This piece closes the lower left front flank of a small indoor robot's body. Datum: x forward from the robot's middle, y left, z up from the floor, in mm.

- Outer face at y = 100, with a 17 radius along the bottom edge.
- Below: a steel tray, top at z = 21, edge at y = 83 ahead of its wing, with holes for M3 screws from below at (70, 76) and (132, 76).
- Beside: the tray's wing, inner face y = 102, reaching forward to x = 80 and up to z = 70. It closes the flank there.
- Behind: a side panel's opening, which ends at x = -12.
- Above: white shells. The seam runs at z = 110.5 to x = 57.5, round a 25 radius about (82.5, 110.5), then forward at z = 85.5. Visible edges must stay flush.
- The shell above has two bosses that end at z = 86, at (100, 78) and (148, 78), for 2.9 tapping screws from below.
- In front: a cover whose rear edge runs from x = 157.5 at z = 21 to 166.5 at the seam.
- 120 a year, to match the white shells above.

The flank has a rounded edge, a curved seam and fixings at two heights. At 120 a year that suits sintered PA12 without a mould, filled and painted.

The wall is 3 mm. Where the tray's wing already closes the flank, the shell stops: it reaches 18 mm behind the wing's front end and 2 mm below its top, so no gap shows.

Two lugs, 10 wide and 9 high, reach in over the tray. Each has a 4 mm hole for a melted-in M3 insert above a tray screw. Two brackets meet the upper bosses at z = 86. They are 3 mm thick and deepen to about 12 at the wall, where they bend most.

Lips 2 mm thick stand 5 mm above both straight seams, 0.3 inside the next shell's wall at the seam. They keep the thin edges in line, and their tapered tops guide the shells together.

The front lip's taper begins 1 mm above its seam, the rear one's 3 mm. The wall above the front lip curves inward from z = 86, so with a taper from 3 mm only 0.08 of the gap would be left there, less than sintered parts vary, and the lip could push the visible edge out. The taper from 1 mm keeps the gap at about 0.3 or more.

The part in FreeCAD (millimetres):

```python
"""Left front shell."""

import math

import FreeCAD as App
import Part
from FreeCAD import Vector

TAIL, NOSE, HALF_W = -176, 184, 100
FLOOR = 21
WALL = 3
EDGE_R = 17
SLOT_X, SLOT_LOW, SLOT_HIGH = 82.5, 103, 118
RAKE = 8
LEAN = math.tan(math.radians(RAKE))
FRONT_SEAM = (SLOT_LOW + SLOT_HIGH) / 2
SEAM_R = 25
SEAM_LIP = [(1, -8), (1, -1), (-0.3, -1), (-0.3, 3), (-1.3, 5), (-2.3, 5), (-2.3, -5)]  # from the wall's inner face and the seam
FLANK_LIP = (0, 55)
SILL_LIP = (107, 141)
SILL_SEAM_LIP = SEAM_LIP[:3] + [(-0.3, 1)] + SEAM_LIP[4:]  # tapers from lower down, as the wall above it curves inward
BELLY_HALF = 82.5
FRONT_LUGS = [(x, 76) for x in (70, 132)]
LUG_W, LUG_H = 10, 9
SILL_SCREWS, SILL_Z = [(x, 78) for x in (100, 148)], 86
PANEL_FRONT = -12
COVER_DEEP = 15
WING_X = 80
WING_TOP = 70
CLEAR = {2.9: 3.3}
INSERT_D = 4


def polar(x, y, r, angle):
    return x + r * math.cos(angle), y + r * math.sin(angle)


def section(points, start, end):
    """A polygon of (y, z) points, extruded from x = start to x = end."""
    corners = [Vector(start, y, z) for y, z in points]
    return Part.Face(Part.makePolygon(corners + corners[:1])).extrude(Vector(end - start, 0, 0))


def hull(inset):
    """The lower left of the body's skin, or the room so far inside it."""
    y, z = HALF_W - EDGE_R, FLOOR + EDGE_R
    start = Vector(TAIL, y, FLOOR + inset)
    middle = Vector(TAIL, *polar(y, z, EDGE_R - inset, -math.pi / 4))
    end = Vector(TAIL, HALF_W - inset, z)
    edge = Part.Arc(start, middle, end).toShape()
    rest = Part.makePolygon([
        end, Vector(TAIL, HALF_W - inset, SLOT_HIGH), Vector(TAIL, 0, SLOT_HIGH),
        Vector(TAIL, 0, FLOOR + inset), start])
    return Part.Face(Part.Wire([edge] + rest.Edges)).extrude(Vector(NOSE - TAIL, 0, 0))


def lugs(places):
    """Lugs that reach in from a lower shell's edge over the tray, each with a hole for an insert"""
    room = hull(WALL / 2).translated(Vector(0, 0, -WALL / 2))
    parts = []
    for x, y in places:
        r = LUG_W / 2
        far = y + 26 - LUG_W
        a, b = Vector(x - r, y, FLOOR), Vector(x + r, y, FLOOR)
        c, d = Vector(x + r, far, FLOOR), Vector(x - r, far, FLOOR)
        outline = Part.Wire([
            Part.Arc(a, Vector(x, y - r, FLOOR), b).toShape(),
            Part.LineSegment(b, c).toShape(),
            Part.Arc(c, Vector(x, far + r, FLOOR), d).toShape(),
            Part.LineSegment(d, a).toShape()])
        lug = Part.Face(outline).extrude(Vector(0, 0, LUG_H)).common(room)
        parts.append(lug.cut(Part.makeCylinder(INSERT_D / 2, LUG_H, Vector(x, y, FLOOR))))
    return parts


def seam_lip(z, start, end, profile=SEAM_LIP):
    """Stands up behind a flank's seam and keeps the shell above flush with the one below"""
    return section([(HALF_W - WALL + u, z + v) for u, v in profile], start, end)


def cover_x(z):
    return NOSE - COVER_DEEP + LEAN * (z - SLOT_LOW)


def slot_seam():
    """The seam that runs round the slot's end from its middle height, downward, and on to the front."""
    z = FRONT_SEAM - SEAM_R
    return [(SLOT_X - SEAM_R, FRONT_SEAM), polar(SLOT_X, FRONT_SEAM, SEAM_R, -0.75 * math.pi), (SLOT_X, z), (cover_x(z), z)]


def share_of_skin(*corners):
    """A shell's side view: along the slot's seam, then round these corners."""
    seam = [Vector(x, 0, z) for x, z in slot_seam()]
    arc = Part.Arc(*seam[:3]).toShape()
    rest = Part.makePolygon(seam[2:] + [Vector(x, 0, z) for x, z in corners] + seam[:1])
    return Part.Face(Part.Wire([arc] + rest.Edges))


def make_left_front_shell():
    sill = WING_TOP - 2
    view = share_of_skin((cover_x(0), 0), (WING_X - 18, 0), (WING_X - 18, sill), (PANEL_FRONT, sill), (PANEL_FRONT, FRONT_SEAM))
    shell = hull(0).cut(hull(WALL)).common(view.extrude(Vector(0, 2 * HALF_W, 0)))
    shell = shell.cut(Part.makeBox(2 * NOSE, 2 * BELLY_HALF, WALL + 1, Vector(-NOSE, -BELLY_HALF, FLOOR)))
    shell = shell.multiFuse(lugs(FRONT_LUGS)).removeSplitter()
    # brackets under the bosses of the shell above
    wall = HALF_W - WALL
    brackets = []
    for x, y in SILL_SCREWS:
        bracket = [(y - 4, 0), (y - 4, -WALL), (y + 5, -WALL), (wall + 1, -WALL - 10), (wall + 1, -1), (wall - 1, -1), (wall - 1, 0)]
        solid = section([(u, SILL_Z + z) for u, z in bracket], x - LUG_W / 2, x + LUG_W / 2)
        brackets.append(solid.cut(Part.makeCylinder(CLEAR[2.9] / 2, WALL, Vector(x, y, SILL_Z - WALL))))
    lips = [seam_lip(FRONT_SEAM, *FLANK_LIP), seam_lip(FRONT_SEAM - SEAM_R, *SILL_LIP, SILL_SEAM_LIP)]
    return shell.multiFuse(brackets + lips).removeSplitter()


result = make_left_front_shell()
Part.show(result)
```
